- Outer cover over the left ankle drive and its circuit board, on a child's walking exoskeleton. It gets kicked and wiped.
- Datum: the ankle axis and the drive's inner face; x up the shank, z outward.
- Carrier plate: outer face at z = 44, stiffening flanges up to z = 51, lower end at x = −50.5.
- Motor: 53 mm across, up to z = 58.5.
- Board: x −16 to 90, 48 mm wide, its screw heads up to z = 64.3.
- A pan closes the cover at z = 36 and will follow its outline.
- Three M3 screws come through the carrier from inside, at x = −46 on the centre line and at x = 86, 40 mm to each side.
- Slide guide: 84 mm wide, lies under the carrier from x = 100, its top at z = 36. Above it the carrier leaves at the upper end, 72 mm wide.
- Cuff bracket: 42 to 50 mm ahead of the centre line, from x = 112, up to z = 46, or 49 with the cuff set furthest out.
- Two cable lugs, 19 and 14.5 mm wide, stand in the rear wall at x = 71 and 14, up to z = 57 and 54.8.
- 50 a year.

Only the motor and the board stand high, so the cover has two levels. A flat box with its top at z = 57 clears the carrier's flanges by 4.4 mm inside. An egg-shaped lid on it rises to z = 72 and clears the board's screw heads by about 6 mm. One level at full height would be bulkier round the whole edge.

It is printed in PA12 with a 1.6 mm wall and painted. PA12 is tough enough for kicks, and the shape needs no draft. The upper edges are rounded at 7 and 8 mm, so they wipe clean and don't catch.

Three 8.5 mm bosses reach down to the carrier and take pressed-in M3 inserts, so no screw shows outside. The upper end is cut away for the carrier up to z = 44.3, and for the bracket up to z = 51. The carrier's cut is 85 mm wide, like the slide guide below it with 0.5 mm to each side, and so leaves 6.5 mm on each side of the carrier. The bracket's cut is sized for the cuff set furthest out, when the bracket stands up to z = 49: a cut up to z = 48 would let it run 1 mm into the end wall. Slots in the rear wall fit over the cable lugs with 0.4 mm of play.

The part in CadQuery (millimetres):

```python
"""Ankle cover left."""

import cadquery as cq

CARRIER_Z = (36, 44)
BUS_PLUG_X = 71
LONG_COVER_BOLTS = [(-46, 0), (86, 40), (86, -40)]
GUIDE_X = (100, 172)
GUIDE_HALF = 42
CAP_X = (144, 172)
CUFF_STUDS = (121, 150)
BRACKET_T = 8
SKIN = 1.6
PAN_T = 1.6
RIDGE_Z = 71
GROMMET_Z = 50
ANKLE_COVER = [(-55, -56, 14), (137, -62, 16), (137, 54, 22), (-55, 54, 50)]
ANKLE_LID = [(-34, -47, 46), (134, -58, 36), (134, 49, 36), (-34, 53, 50)]
BUS_D = 7
SENSE_D = 2.5
GROMMET_WALL = 1.5
GROMMET_L = 10
ANKLE_EXITS = {"in": (BUS_PLUG_X, 53, BUS_D), "foot": (14, 52, SENSE_D)}


def posts(points, d, z0, z1):
    return cq.Workplane("XY", origin=(0, 0, z0)).pushPoints(points).circle(d / 2).extrude(z1 - z0)


def block(x0, x1, y0, y1, z0, z1):
    return cq.Workplane("XY", origin=(x0, y0, z0)).box(x1 - x0, y1 - y0, z1 - z0, centered=False)


def inset(corners, by):
    """The corners of an anticlockwise outline, moved inward."""
    moved = []
    for before, (x, y, r), after in zip(corners[-1:] + corners[:-1], corners, corners[1:] + corners[:1]):
        a = cq.Vector(x - before[0], y - before[1], 0).normalized()
        b = cq.Vector(after[0] - x, after[1] - y, 0).normalized()
        k = by / (1 + a.dot(b))
        moved.append((x - (a.y + b.y) * k, y + (a.x + b.x) * k, r - by))
    return moved


def tier(corners, z0, z1, radius):
    """A slab with its own radius (x, y, radius) at each corner and a rounded top edge."""
    body = cq.Workplane("XY", origin=(0, 0, z0)).polyline([c[:2] for c in corners]).close().extrude(z1 - z0)
    for x, y, r in corners:
        corner = cq.selectors.NearestToPointSelector((x, y, (z0 + z1) / 2))
        body = body.edges("|Z").edges(corner).fillet(r)
    return body.faces(">Z").edges().fillet(radius)


def ankle_body(wall):
    """A flat box with the raised, egg-shaped lid on it."""
    z0 = CARRIER_Z[0] - wall
    box = tier(inset(ANKLE_COVER, wall), z0, 57 - wall, 7 - wall)
    lid = tier(inset(ANKLE_LID, wall), z0, RIDGE_Z + 1 - wall, 8 - wall)
    return box.union(lid)


def exit_lug(x, y, d, gap):
    foot = CARRIER_Z[0] - PAN_T
    half, top = d / 2 + 6 + gap, GROMMET_Z + d / 2 + 2 * GROMMET_WALL + 0.5 + gap
    return (
        cq.Workplane("XY", origin=(x, y, foot))
        .box(2 * half, GROMMET_L + 2 * gap, top - foot, centered=(True, True, False))
        .edges("|Y and >Z")
        .fillet(1.5)
    )


room = ankle_body(SKIN).cut(posts(LONG_COVER_BOLTS, 8.5, CARRIER_Z[1], RIDGE_Z))
cover = ankle_body(0).cut(room).cut(posts(LONG_COVER_BOLTS, 4, CARRIER_Z[1], CARRIER_Z[1] + 7))

# Where the carrier, the slide guide and the cuff bracket pass out of a cover.
cover = cover.cut(
    block(GUIDE_X[0] - 0.5, CAP_X[0], -GUIDE_HALF - 0.5, GUIDE_HALF + 0.5, 0, CARRIER_Z[1] + 0.3)
).cut(
    block(CUFF_STUDS[0] - 10, CAP_X[0], -GUIDE_HALF - BRACKET_T - 0.5, 0.5 - GUIDE_HALF, 0, CARRIER_Z[1] + 7)
)  # clears the bracket with the cuff set furthest out

for x, y, d in ANKLE_EXITS.values():
    cover = cover.cut(exit_lug(x, y, d, 0.4))

result = cover.mirror("XZ")
```
